Three cabinets in a row, two for storage and one with a console, each need a top that ties the side walls together and forms the header over the front; that is 300 a year, indoors. From the cabinet's outer front left corner, at the level of its top, the side walls' inner faces lie at 1.2 and 568.8 mm across, their front stiles are 18 wide but cut back to 15.6 beside the header, which butts in there, and the rear panel's plane is 459 back. A 121 x 13 lamp lens is centred 285 across and 20 down; track screws come up 40 below the top at 235 and 425 across, 28.5 back; two M6 bracket bolts enter the top at 265 and 305 across, 432 back; two M3 screws fix the rear panel at 185 and 385 across, 14 down; the console's door has an M4 pivot at 38 across, 9 back, pulling 40 N, and a 16 x 3 lock bar rising at 526 across, 28 to 31 back, while a pull on the front adds 190 N sideways.

All three cabinets get the same roof, so the door pivot hole and lock bar notch are cut in every one and simply stay unused on the storage units. That keeps one blank and one bending programme for 300 pieces.

It is 1.2 mm DC01, laser cut, bent and powder coated after welding. The front turns down 40 mm and back 38 mm, which makes a channel across the opening; its lower leaf takes the track screws in 3.2 mm pilot holes and the pivot in a clinch nut. Flanges of 20 mm at the sides lap on the walls for spot welds, and one at the rear takes the panel's screws. Their slots are 6 mm tall, so the panel may sit a little high or low. The M6 bracket bolts go into clinch nuts, since the sheet is too thin to tap. The lens window has 0.2 mm of play all round.

CAD program (FreeCAD, mm):

```python
"""Roof. The origin is on the floor under the cabinet's front left corner: x runs across, y back and z up, and the top face lies at z = 1760."""

import math
import FreeCAD as App
import Part
from FreeCAD import Vector

WIDTH, DEPTH, HEIGHT = 570, 470, 1760
HEAD = 1720
STILE = 18
LAP = 20
SKIN = 1.2
BACK_RIM = 11  # the backs are shallow pans on the rear of the shells
REAR = DEPTH - BACK_RIM
MIDDLE = WIDTH / 2
PILOT = 3.2
CLEAR_M3 = 3.4
CLINCH_M4 = 5.4
HEADER_RETURN = 38
CLINCH_M6 = 8.7
BACK_INSET = 3
BACK_LOCK, BACK_LOCK_PITCH, BACK_LOCK_SLOT = 11, 200, 6  # two screws from inside, so far under its upper edge, keep a back from being lifted
BRACKET_Y = 432
BRACKET_PITCH = 40
TRACK_FRONT = 12
TRACK_WALL = 1.5
GROOVE = 12
LINER = 1
FOOT = (220, 16)
FOOT_SCREWS = 190
FOOT_X = 330
LENS = (121, 13)
LENS_CORNER = 3
LENS_Z = 1740
CONTROLS_X = 515
DOOR_PIVOT = (38, 9)
BAR_CRANK = (16, 45)
BAR_Y = 28
BAR_NOTCH = 24
LOCK_PLAY = 0.7
X, Y, Z = Vector(1, 0, 0), Vector(0, 1, 0), Vector(0, 0, 1)


def folded(points, t):
    """Section of sheet t thick, bent at each point with an inside radius of t. The points lie on the outside of the first bend."""
    p = [Vector(u, v, 0) for u, v in points]
    ways = [(b - a).normalize() for a, b in zip(p, p[1:])]
    side = math.copysign(1, ways[0].cross(ways[1]).z)
    inward = [Z.cross(w) * side for w in ways]
    faces = []
    for depth in (0, t):
        start, edges = p[0] + inward[0] * depth, []
        for corner, a, b, m, n in zip(p[1:], ways, ways[1:], inward, inward[1:]):
            turn = side * math.copysign(1, a.cross(b).z)
            radius = 2 * t if turn > 0 else t
            centre = corner + (m + n) * (turn * radius / (1 + m.dot(n)))
            arc = [centre - v * (turn * radius - depth) for v in (m, (m + n).normalize(), n)]
            edges += [Part.makeLine(start, arc[0]), Part.Arc(*arc).toShape()]
            start = arc[2]
        edges.append(Part.makeLine(start, p[-1] + inward[-1] * depth))
        faces.append(edges)
    outside, inside = faces
    first, last = [Part.makeLine(q, q + n * t) for q, n in ((p[0], inward[0]), (p[-1], inward[-1]))]
    return Part.Face(Part.Wire([*outside, last, *reversed(inside), first]))


def along(axis, face, start, end):
    """Extrudes a face of (y, z) along X, or of (x, z) along Y."""
    turn = App.Rotation(Vector(1, 1, 1), 120) if axis.x else App.Rotation(X, 90)
    face.Placement = App.Placement(axis * start, turn)
    return face.extrude(axis * (end - start))


def holes(points, d, start, end):
    return [Part.makeCylinder(d / 2, end - start, Vector(x, y, start)) for x, y in points]


def slot(x, z, length, width, start, end):
    """Upright slot at (x, z), cut along Y."""
    r, h = width / 2, (length - width) / 2
    a, b = Vector(x + r, start, z - h), Vector(x + r, start, z + h)
    c, d = Vector(x - r, start, z + h), Vector(x - r, start, z - h)
    wire = Part.Wire([
        Part.makeLine(a, b),
        Part.Arc(b, Vector(x, start, z + h + r), c).toShape(),
        Part.makeLine(c, d),
        Part.Arc(d, Vector(x, start, z - h - r), a).toShape(),
    ])
    return Part.Face(wire).extrude(Y * (end - start))


def pair(u, v, du):
    return [(u - du / 2, v), (u + du / 2, v)]


def polar(radius, degrees):
    return radius * math.cos(math.radians(degrees)), radius * math.sin(math.radians(degrees))


SEAT_HALF = GROOVE / 2 + LINER
TRACK_HALF = SEAT_HALF + TRACK_WALL
FOOT_FRONT = (FOOT_X, TRACK_FRONT + TRACK_HALF + FOOT[1] / 2)
FRONT_SCREWS = pair(*FOOT_FRONT, FOOT_SCREWS)


def back_locks(deck_top):
    return pair(MIDDLE, deck_top - BACK_INSET - BACK_LOCK, BACK_LOCK_PITCH)


BAR_EAR = polar(*BAR_CRANK)
BAR_X = CONTROLS_X + BAR_EAR[0]


def deck(top, front, rear_flange, t):
    """A level sheet between the sides, with its rail in front and flanges turned down."""
    rail = along(X, folded([(DEPTH / 2, top), (0, top), *front], t), STILE - 2 * SKIN, WIDTH - STILE + 2 * SKIN)
    rear = along(X, folded([(DEPTH / 2, top), (REAR, top), (REAR, top - rear_flange)], t), STILE + 0.2, WIDTH - STILE - 0.2)
    sides = along(Y, folded([(SKIN, top - LAP), (SKIN, top), (WIDTH - SKIN, top), (WIDTH - SKIN, top - LAP)], t), 3 * t, REAR - 3 * t)
    return rail.fuse(rear).removeSplitter().fuse(sides).removeSplitter()


part = deck(HEIGHT, [(0, HEAD), (HEADER_RETURN, HEAD)], LAP, SKIN)

lens_length, lens_width = LENS[0] + 0.4, LENS[1] + 0.4
lens = Part.makeBox(lens_length, SKIN, lens_width, Vector(MIDDLE - lens_length / 2, 0, LENS_Z - lens_width / 2))
corners = [e for e in lens.Edges if e.BoundBox.XLength < 0.1 and e.BoundBox.ZLength < 0.1]
cuts = [lens.makeFillet(LENS_CORNER + 0.2, corners)]

cuts += holes(FRONT_SCREWS, PILOT, HEAD, HEAD + SKIN)
cuts += holes([DOOR_PIVOT], CLINCH_M4, HEAD, HEAD + SKIN)  # used on the tower
cuts.append(Part.makeBox(BAR_NOTCH, HEADER_RETURN - BAR_Y + LOCK_PLAY, SKIN, Vector(BAR_X - BAR_NOTCH / 2, BAR_Y - LOCK_PLAY, HEAD)))  # takes the tower's lock bar
cuts += holes(pair(MIDDLE, BRACKET_Y, BRACKET_PITCH), CLINCH_M6, HEIGHT - SKIN, HEIGHT)
cuts += [slot(x, z, BACK_LOCK_SLOT, CLEAR_M3, REAR - SKIN, REAR) for x, z in back_locks(HEIGHT)]

result = part.cut(cuts).removeSplitter()
Part.show(result)
```
